In a mechanical singing bird, one lever reads the timing of the notes from a cam, opens the whistle's air valve and moves the bird's beak. Positions in mm from its pivot, seen from above.

- Pivot: a stud's neck, 2.95 in diameter, with 1.05 of height under a screw head.
- Cam: axis at (24, -1.5), 1 mm thick. At rest it touches the lever at (12.7, -12.6). A note swings the lever 3.7° clockwise.
- Trills are notches 1.4 apart and about half a millimetre deep.
- The valve's axis runs along x at y -23. It is pushed 1.5 by an eccentric disc, 4.2 across, which lies on the lever, with its M1.6 screw at (2.3, -22.7). The screw enters from below.
- A crank for the beak touches the lever's left edge at x 0.2, between y -15.6 and -16.6.
- The valve's spring pushes back with about 0.7 N.
- 1.5 million strokes in five years.

Wear at one point governs this lever, not strength. It is cut by laser from 16MnCr5 sheet. Only the nose is case-hardened and polished; the arms stay soft. Both faces are ground to 1.0 mm, which leaves 0.05 under the stud's screw.

The nose has a radius of 0.2, fine enough to reach the floor of the trill notches. Its arm stands at right angles to the cam's radius, so the nose moves straight in and out. The arms are 17.8 to the cam and 23 to the valve: a lift of 1.15 becomes a push of 1.5.

The long arm is 2.6 wide. The valve's 0.7 N bends it most where the nose's arm branches off, 14.5 mm from the valve's axis: 10 N mm, about 9 MPa. Its left edge runs straight at x 0.2, and so pushes the beak's crank directly.

The end boss has a radius of 1.6, less than the eccentric's 2.1, so that only the eccentric meets the valve. Its 1.7 hole lets the screw clamp the eccentric at any setting.

CAD program (build123d, mm):

```python
"""Valve lever. Its nose is fine enough for the notches of the trills."""

import math
from build123d import *

LEVER_T = 1
STUD_D = 5
STUD_NECK = 3
NOSE_R = 0.5
BARREL = (29.5, 2)
VALVE_PIVOT = (5.5, 3.5)
VALVE_NOSE = (17.8, -9.4)
VALVE_TIP = 0.2
ECCENTRIC_D = 4.2
ECCENTRIC_THROW = 0.3
ECCENTRIC_BOSS = 1.6
VALVE_Y = -19.5
BELL_PIVOT = (4.9, 23.6)
BELL_TOE = 0.8


def polar(r, angle, about=(0, 0)):
    return about[0] + r * math.cos(math.radians(angle)), about[1] + r * math.sin(math.radians(angle))


def bearing(a, b):
    return math.degrees(math.atan2(b[1] - a[1], b[0] - a[0]))


def toward(a, b, distance):
    return polar(distance, bearing(a, b), a)


def bar(*nodes):
    """A flat arm through round nodes (x, y, radius)."""
    links = []
    for (*a, r), (*b, s) in zip(nodes, nodes[1:]):
        way, turn = bearing(a, b), math.degrees(math.acos((r - s) / math.dist(a, b)))
        p, q, u, v = polar(r, way + turn, a), polar(r, way - turn, a), polar(s, way - turn, b), polar(s, way + turn, b)
        links.append(Face(Wire([Edge.make_three_point_arc(p, polar(r, way + 180, a), q), Edge.make_line(q, u),
                                Edge.make_three_point_arc(u, polar(s, way, b), v), Edge.make_line(v, p)])))
    return links


def disc(centre, d):
    return Face(Wire.make_circle(d / 2, Plane((*centre, 0))))


def plate(faces, thickness, holes=(), windows=(), origin=(0, 0)):
    """A flat piece from its outline, its holes (centre, diameter) and its windows, drawn about origin."""
    with BuildPart() as piece:
        with BuildSketch():
            with Locations((-origin[0], -origin[1])):
                for face in faces:
                    add(face)
                for face in [*windows, *(disc(*hole) for hole in holes)]:
                    add(face, mode=Mode.SUBTRACT)
        extrude(amount=thickness)
    return piece.part


VALVE_EDGE_X = BELL_PIVOT[0] + BELL_TOE
ECCENTRIC = (VALVE_EDGE_X + ECCENTRIC_D / 2, VALVE_Y + ECCENTRIC_THROW)  # its screw, with the valve shut


def heel(nose, reach):
    """The node behind a lever's nose."""
    return (*toward(nose, BARREL, -reach), 1)


def lever(pivot, arms, *holes, more=()):
    faces = [disc(pivot, STUD_D), *(link for arm in arms for link in bar(*arm)), *more]
    return plate(faces, LEVER_T, [(pivot, STUD_NECK), *holes], origin=pivot)


x, tip = VALVE_EDGE_X + 1.3, toward(VALVE_NOSE, BARREL, NOSE_R - VALVE_TIP)
arms = [[(*VALVE_PIVOT, 1.8), (x, -4, 1.3), (x, -14, 1.3), (*ECCENTRIC, ECCENTRIC_BOSS)], [(x, -5, 1.2), heel(VALVE_NOSE, 3), (*tip, VALVE_TIP)]]

result = lever(VALVE_PIVOT, arms, (ECCENTRIC, 1.7))
```
